This piece joins the trunk of a 1.95 kg humanoid to its two legs. Datum: the waist axis, at the top of the piece.

- One servo stands on it and turns the trunk; two hang below and turn the legs, with axes 32 mm to each side. All three are 32 mm wide and reach from 11.5 mm ahead of their axes to 38.5 behind.
- Each has M2 threads 13.5 mm either side of its axis, 14.5, 22.5 and 30.5 mm behind it, and one pair 8 mm either side, 36 behind.
- A pad 21 mm square and 2 mm high stands on each mounting face, centred 22.5 mm behind the axis. The leg servos' plugs go in there from above.
- Two leads of 3 mm pass down on each side, 16 mm out and 39 behind.
- A cover, 98 mm wide inside, is fixed on top.
- Load: 40 N on landing, 8 mm beyond the waist axis, all borne by the opposite leg.
- 40 a year.

One flat sheet can hold all three servos by their own threads, with the waist servo above and the leg servos below. It is 1.5 mm aluminium 5052, laser-cut with one fold.

Three windows, 21.6 mm square, take the raised pads and leave the leg servos' sockets open from above. They also make the weakest section, beside the inner edge of a leg servo's window, where 26.4 mm of depth is left. The landing gives at most 40 × 31 / (26.4 × 1.5² / 6) = 125 MPa, against a yield of 193; farther out the servo's case shares the load. A lip folded down along the middle 44 mm of the front edge adds stiffness across the waist servo's window.

The leads lie in open notches of the rear edge, so they are laid in with their plugs on. Four more holes let the cover's screws pass into spare threads of the leg servos, and the cover needs no nuts of its own.

The part in build123d (millimetres):

```python
"""Pelvis plate. The origin is on the waist axis at the sheet's underside, 1.5 below the datum at its top; y points backward, z up."""

import math
from build123d import *

T, BEND = 1.5, 1.5  # sheet thickness, inside radius
ROOT = T + BEND  # where a flange's flat begins, above the underside of its base
M2_FREE = 2.4
CASE, NOSE, TAIL = 16, 11.5, 38.5  # half width; from the axis to each end
PAD_HALF, PAD_SPAN = 10.5, (12, 33)
DODGE = PAD_HALF + 0.3  # half width of the windows round the servos' pads
ROW, STATIONS, END_HOLE = 13.5, (14.5, 22.5, 30.5), (8, 36)
NEAR, MIDDLE, FAR = STATIONS
HIP_X = 32
PELVIS_SCREWS = [(s * x, y) for s in (1, -1) for x, y in ((HIP_X + ROW, MIDDLE), (HIP_X + END_HOLE[0], END_HOLE[1]))]
PELVIS_WAY = (CASE, TAIL + 0.8)


def both(half):
    """A whole outline from its right half."""
    return [*half, *((-x, *rest) for x, *rest in reversed(half) if x)]


def drilled(spots, d):
    return [(x, y, d) for x, y in spots]


def outline(corners, holes=(), slots=(), windows=()):
    """A flat shape. Corners are x, y and perhaps a radius; holes x, y, d; slots x, y, length, width, angle; windows x, y, width, height, radius."""
    with BuildSketch() as shape:
        Polygon(*[c[:2] for c in corners], align=None)
        for x, y, radius in (c for c in corners if len(c) > 2):
            fillet(shape.vertices().sort_by_distance((x, y, 0))[0], radius)
        for x, y, d in holes:
            with Locations((x, y)):
                Circle(d / 2, mode=Mode.SUBTRACT)
        for x, y, length, width, turn in slots:
            with Locations((x, y)):
                SlotOverall(length, width, rotation=turn, mode=Mode.SUBTRACT)
        for x, y, width, height, radius in windows:
            with Locations((x, y)):
                RectangleRounded(width, height, radius, mode=Mode.SUBTRACT)
    return shape.sketch


def flange(axis, at, shape, *spans, side=1, on=Location()):
    """A flange with its bends, for a base that lies on z = 0. Its inner face stands at x or y = at, upward or downward (side);
    shape is drawn along the edge and in z; the bends run over the spans."""
    out = math.copysign(1, at)
    with BuildSketch() as quarter:
        with Locations((at - out * BEND, ROOT if side > 0 else -BEND)):
            Circle(ROOT)
            Circle(BEND, mode=Mode.SUBTRACT)
            Rectangle(ROOT, ROOT, align=(Align.MIN if out > 0 else Align.MAX, Align.MAX if side > 0 else Align.MIN), mode=Mode.INTERSECT)
    if axis == "x":
        parts = [Solid.extrude((Plane.YZ.offset(at) * shape).face(), (out * T, 0, 0))]
        parts += [Solid.extrude((Plane.XZ.offset(-a) * quarter.sketch).face(), (0, b - a, 0)) for a, b in spans]
    else:
        parts = [Solid.extrude((Plane.XZ.offset(-at) * shape).face(), (0, out * T, 0))]
        parts += [Solid.extrude((Plane.YZ.offset(a) * quarter.sketch).face(), (b - a, 0, 0)) for a, b in spans]
    return [on * p for p in parts]


lip, side = -NOSE - BEND, HIP_X + CASE + 0.2
holes = [(x + s * ROW, y) for x in (-HIP_X, 0, HIP_X) for s in (1, -1) for y in (NEAR, FAR)] + PELVIS_SCREWS
pads = [(x, sum(PAD_SPAN) / 2, 2 * DODGE, 2 * DODGE, 0.8) for x in (-HIP_X, 0, HIP_X)]
with BuildPart() as plate:
    extrude(outline(both([(22, -NOSE), (22, 2.5 - NOSE, 1), (side, 2.5 - NOSE, 6), (side, TAIL + 0.5, 4)]),
                    [*drilled(holes, M2_FREE), *((x, 0, 10) for x in (-HIP_X, HIP_X))], [(*at, 11, 5, 0) for at in both([PELVIS_WAY])], pads), amount=T)
    add(flange("y", lip, outline(both([(22, -BEND), (22, -8, 2)])), (-22, 22), side=-1))

result = plate.part
```
